A battery pack is strapped on the flat roof of a racing quadcopter and must not slide when it is pressed down with 21 N or when the craft brakes. The pad wanted here lies on one side of the centre line, and a second serves the other side, so 6,000 are used a year. From the craft's centre, the roof has windows out to x 3.3 up to y 34.5 and out to x 1.8 from y 41 to 55, a strap slot from x 12 to 14 between y -8 and 14, and button screw heads, 5.7 mm across and 1.65 mm high, at (13, 24) and (13, 59). The pack must not touch those heads. It sees sun, dust and damp.

Grip, weather and a flat shape point to EPDM rubber, die-cut from sheet and stuck down. The sheet is 2 mm thick, so the pack rides 0.35 mm above the 1.65 mm screw heads before the rubber gives.

The outline fills the free strip of roof from y -3 to 55.5. It keeps 0.2 mm off the strap slot, and steps in to x 9.6 beside the screw at y 24, which clears the head by about half a millimetre. Behind the wide window it spreads inward to x 3.2, where the roof is solid again.

One pad covers about 350 mm². Two share the 21 N at 0.03 MPa, which hardly squeezes the rubber. Both faces are alike, so the same cutting turned over fits the other side and one die is enough. All corners are rounded so that they don't lift.

CAD program (build123d, mm):

```python
"""Pack pad."""

from build123d import *

MID_POST = (13, 24)
PAD_T = 2


def outline(corners):
    """A polygon whose corners (x, y) or (x, y, radius) are rounded one by one."""
    with BuildSketch(mode=Mode.PRIVATE) as shape:
        points = [c[:2] for c in corners]
        turn = sum(a[0] * b[1] - a[1] * b[0] for a, b in zip(points, points[1:] + points[:1]))
        Polygon(*(points if turn > 0 else points[::-1]), align=None)
        for x, y, radius in (c for c in corners if len(c) > 2):
            fillet(shape.vertices().sort_by_distance((x, y, 0))[0], radius)
    return shape.sketch_local


PAD_CORNERS = [(6, -3, 1), (11.8, -3, 1), (11.8, MID_POST[1] - 5, 1), (9.6, MID_POST[1] - 2, 1), (9.6, MID_POST[1] + 2, 1), (11.8, MID_POST[1] + 5, 1),
               (11.2, 49, 2), (8.6, 55.5, 2), (3.2, 55.5, 1), (3.2, 42, 1), (6, 39, 1)]

with BuildPart() as pad:
    extrude(outline(PAD_CORNERS), PAD_T / 2, both=True)

result = pad.part
```
